A driven rear wheel body for a robotic lawn mower; tyre and cap are separate pieces.

- Datum: the shaft's shoulder, where the wheel's inner face lies; z outward, to 40 mm at most.
- Shaft: 12 mm round with flats 9 mm apart for 20 mm, then an M8 thread with a 16 mm washer and a lock nut.
- Tyre: a soft band moulded on afterwards, 38 mm wide, inner radius about 91 mm. It must not creep round.
- Cap: 170 mm across, outer face at z = 37, skirt down to z = 27. Six catches, 8 mm wide, stand out 0.75 mm and hook at z = 30. It comes off to reach the nut.
- Loads: 4.5 N·m peak; 44 N of weight, three times that in jolts.
- Wet grass, mud, sun at the edges, frost.
- 60,000 a year.

Torque has to pass from two small flats to a tyre at 91 mm radius, in a piece that is wet all season. PP-GF30 takes up no water and is cheap for its stiffness, and one moulding does everything.

The flats are the tight spot. Over the full 20 mm the pressure at their edges is about 20 MPa at peak torque. The hole's draft leaves the inner half doing most of the work, so I reckon with 40 MPa, which is still short of crushing but needs an endurance test.

A 3.8 mm web with twelve spokes, up to z = 19, ties hub to rim. The rim is 3.2 mm thick. Outside it, 24 ribs carry the tyre and reach 1 mm or more into it, so it is keyed and can't creep. The ribs also save filling that space with plastic.

Six slots run from the wheel's back up to z = 30, where their ends hold the cap's catches. Blades in the mould form them, so no slides are needed. Twelve short ribs seat the cap's skirt.

The part in CadQuery (millimetres):

```python
"""Wheel."""

import math
import cadquery as cq

SLIGHT = math.tan(math.radians(0.6))
SHUT_OFF = math.tan(math.radians(4))        # the lean of faces where the halves of a mould shut on each other
WALL_FILLET = 1.6
RIB_FILLET = 1
WHEEL_W = 38
LUGS = 24
RIM_R = 90.7
CAP_R = 85
HUB_L = 20


def rib(x0, x1, t, tip, root):
    """A drafted rib along x from x0 to x1, t thick at its tip."""
    grow = abs(root - tip) * SLIGHT
    return (
        cq.Workplane("XY", origin=((x0 + x1) / 2, 0, tip))
        .rect(x1 - x0, t)
        .workplane(offset=root - tip)
        .rect(x1 - x0 + 2 * grow, t + 2 * grow)
        .loft(ruled=True)
    )


def around(shape, count, start=0):
    return cq.Workplane("XY").newObject(
        [shape.val().rotate((0, 0, 0), (0, 0, 1), start + 360 * k / count) for k in range(count)]
    )


RIM_T, RING_T, WHEEL_WEB, CAP_SKIRT = 3.2, 3, 3.8, 10
CAP_Z, RIB_TOP = WHEEL_W - 1, WHEEL_W - 2
BARBS = 6
BARB_Z = -7
RIM_LEAN = WHEEL_W * SLIGHT


def footed_spoke(x0, x1, t):
    """A spoke with a fillet round its foot, and the piece of floor that it stands on."""
    floor = cq.Workplane("XY", origin=((x0 + x1) / 2, 0, WHEEL_WEB - 0.5)).box(
        x1 - x0 + 2.8, t + 2.8, 0.5, centered=(True, True, False)
    )
    foot = cq.selectors.BoxSelector(
        (x0 - 0.5, -t / 2 - 0.5, WHEEL_WEB - 0.1), (x1 + 0.5, t / 2 + 0.5, WHEEL_WEB + 0.1)
    )
    return rib(x0, x1, t, HUB_L - 1, 2).union(floor).edges(foot).fillet(RIB_FILLET)


def snap_slot():
    """A slot that leans by SHUT_OFF on three sides, and only slightly on the side of the rim."""
    top = CAP_Z + BARB_Z + 0.05
    lean, slight = top * SHUT_OFF, top * SLIGHT
    return (
        cq.Workplane("XY", origin=(CAP_R - 0.2, 0, top))
        .rect(2.6, 9)
        .workplane(offset=-top)
        .center((slight - lean) / 2, 0)
        .rect(2.6 + lean + slight, 9 + 2 * lean)
        .loft(ruled=True)
    )


def bore_outline(z, grow=0):
    """The bore at height z: two flat sides and two rounded points, moved outward by grow."""
    r = 5.9
    slope = math.atan2(8 - 4.1, 4.55)
    centre = 8 - r / math.cos(slope)
    x = 4.55 + grow
    y = 8 + grow / math.cos(slope) - x * math.tan(slope)
    arc_x = (r + grow) * math.sin(slope)
    arc_y = centre + (r + grow) * math.cos(slope)
    arc_top = centre + r + grow
    return (
        cq.Workplane("XY", origin=(0, 0, z))
        .moveTo(x, -y)
        .lineTo(x, y)
        .lineTo(arc_x, arc_y)
        .threePointArc((0, arc_top), (-arc_x, arc_y))
        .lineTo(-x, y)
        .lineTo(-x, -y)
        .lineTo(-arc_x, -arc_y)
        .threePointArc((0, -arc_top), (arc_x, -arc_y))
        .close()
        .val()
    )


def make_wheel():
    inner = CAP_R + 0.2
    wheel = (
        cq.Workplane("XZ")
        .polyline([
            (0, 0), (inner + RIM_T - RIM_LEAN, 0), (inner + RIM_T, WHEEL_W - RING_T), (RIM_R, WHEEL_W - RING_T), (RIM_R, WHEEL_W),
            (inner + 0.6, WHEEL_W), (inner, WHEEL_W - 1), (inner - RIM_LEAN, WHEEL_WEB), (9.3, WHEEL_WEB), (9, HUB_L), (0, HUB_L),
        ])
        .close()
        .revolve(360, (0, 0, 0), (0, 1, 0))
    )
    wheel = (
        wheel.edges("%CIRCLE")
        .filter(lambda e: abs(e.Center().z - WHEEL_WEB) < 0.001 and e.radius() > 84)
        .fillet(WALL_FILLET)
    )
    wheel = (
        wheel.edges("%CIRCLE")
        .filter(lambda e: abs(e.Center().z - WHEEL_WEB) < 0.001 and e.radius() < 10)
        .fillet(RIB_FILLET)
    )
    # spokes and seats for the cap
    wheel = wheel.union(around(footed_spoke(8, inner + 0.5, 2.2), 12, 15))
    wheel = wheel.union(around(rib(CAP_R - 2.2, inner + 1, 1.8, CAP_Z - CAP_SKIRT, 2), 12))
    # ribs on the outside of the rim
    wheel = wheel.union(around(rib(CAP_R + 1.2, RIM_R + 1.4, 2, 0, RIB_TOP), LUGS))
    wheel = wheel.cut(around(snap_slot(), BARBS, 180 / LUGS))
    bore = cq.Solid.makeLoft([bore_outline(0), bore_outline(HUB_L, HUB_L * SLIGHT)], True)
    return wheel.cut(cq.Workplane(obj=bore))


result = make_wheel()
```
